Hand lever that locks a drone's folding arm by pulling a sprung tie bolt past dead centre.

Positions are from the joint face, x outward along the arm, z up from the arm's axis, with the lever shut.

- Pivot: (−7, 38), on two screws with 8 mm shoulders, one in each side of a fixed lug 25 mm wide. Each leaves 6 mm of shoulder for the lever.
- Tie bolt: 6 mm, along x at z = 36, held in a cross pin 12 mm in diameter and 25 mm long at (−62, 36). Springs 12.5 mm across and a nut sit on the bolt behind the pin, and a thin nut in front of it.
- The bolt pulls outward with 1,000 N.
- Shut, the lever rests on a barrel 56 mm in diameter round the arm's axis.
- An M8 spring catch screws into the −y side at (−21, 38), pointing at the lug.
- Gloved hand, at most 60 N.

300 a year, used outdoors.

The bolt's line passes 2 mm below the pivot when the lever is shut, so 1,000 N × 2 mm = 2 N m keeps it closed. The tip is 80 mm from the pivot, so it takes 25 N, plus some 20 N for friction in the pivots, to break it open. That is inside the 60 N limit.

The lever is a fork milled from 6061-T6 and anodised. At the pivot its cheeks are 25.4 mm apart and 5.6 mm thick, which leaves 0.2 mm of play each side of the lug and fits the 6 mm of free shoulder. Toward the tail they step inward to a 13.6 mm slot, which clears the 12.5 mm springs and still supports the cross pin close to the bolt.

A 3 mm thick tab joins the cheeks at the tail and gives the fingers an edge to lift. The cheeks' feet end 27.2 mm above the arm's axis, where they land on the barrel and set the shut position. One cheek has the M8 hole for the catch.

The part in build123d (millimetres):

```python
"""Lock lever A."""

from functools import cache
from math import sqrt
from build123d import *

SLEEVE_D = 56
LEVER_PIVOT = (-7, 38)
LINK_TAIL = (-62, 36)
LATCH_W = 25
LEVER_W = 36.6
LEVER_TOP = 46
LEVER_SLOT = 13.6
LEVER_PIN_D = 8
LEVER_FOOT = sqrt(SLEEVE_D ** 2 - LEVER_SLOT ** 2) / 2  # where the lever's cheeks land on the sleeve
TRUNNION_D = 12
CATCH = (-21, 38)
Y = Vector(0, 1, 0)
CUT, KEEP = Mode.SUBTRACT, Mode.INTERSECT


def outline(points, plane=Plane.XY):
    """A closed sketch; a third number on a point rounds that corner."""
    with BuildSketch(plane) as sketch:
        Polygon(*[p[:2] for p in points], align=None)
        for p in points:
            if len(p) > 2:
                fillet(sketch.vertices().sort_by_distance((p[0], p[1], 0))[0], p[2])
    return sketch.sketch


def both(half):
    """An outline that is symmetric in its first coordinate, from its right half."""
    return [*half, *[(-p[0], *p[1:]) for p in reversed(half)]]


def pad(points, start, end, mode=Mode.ADD, plane=Plane.XY):
    """Extrudes an outline (x, y) along z."""
    extrude(outline(points, plane.offset(start)), end - start, dir=plane.z_dir, mode=mode)


def pad_y(points, start, end, mode=Mode.ADD):
    """Extrudes an outline (x, z) along y."""
    pad(points, -max(start, end), -min(start, end), mode, Plane.XZ)


def rod(d, at, way, length, mode=Mode.ADD):
    """A cylinder from a point, or from each of a list of points."""
    with Locations(*[Plane(p, z_dir=way) for p in (at if isinstance(at, list) else [at])]):
        Cylinder(d / 2, length, align=(Align.CENTER, Align.CENTER, Align.MIN), mode=mode)


def hole(d, at, way, depth):
    rod(d, at, way, depth, CUT)


def cross_hole(d, x, z, reach=100):
    hole(d, (x, -reach, z), Y, 2 * reach)


@cache
def make_lock_lever_a():
    (x0, z0), (x1, z1) = LEVER_PIVOT, LINK_TAIL
    gap, slot, low, tab = LATCH_W / 2 + 0.2, LEVER_SLOT / 2, z0 - 6.8, z1 + 7
    plan = [(slot, x1 - 15, 5.2), (slot, x1 + 12), (gap, x1 + 28, 6), (gap, 5), (LEVER_W / 2, 5), (LEVER_W / 2, x1 + 26), (LATCH_W / 2, x1 + 11, 6), (LATCH_W / 2, x1 - 30)]
    with BuildPart() as lever:
        pad_y([(x0 + 7, low, 6), (x0 + 7, LEVER_TOP, 6), (x1 - 25, LEVER_TOP), (x1 - 25, tab), (x1 - 9, tab, 4.5), (x1 - 9, LEVER_FOOT, 6), (x1 + 8, LEVER_FOOT, 6), (x1 + 13, z0, 6),
               (CATCH[0] - 12, z0, 6), (CATCH[0] - 6, low, 4)], -LEVER_W, LEVER_W)
        pad([(p[1], p[0], *p[2:]) for p in both(plan)], 0, 60, KEEP)
        cross_hole(LEVER_PIN_D, *LEVER_PIVOT)
        cross_hole(TRUNNION_D, *LINK_TAIL)
        hole(8, (CATCH[0], 0, CATCH[1]), -Y, LEVER_W)
    return lever.part


result = make_lock_lever_a()
```
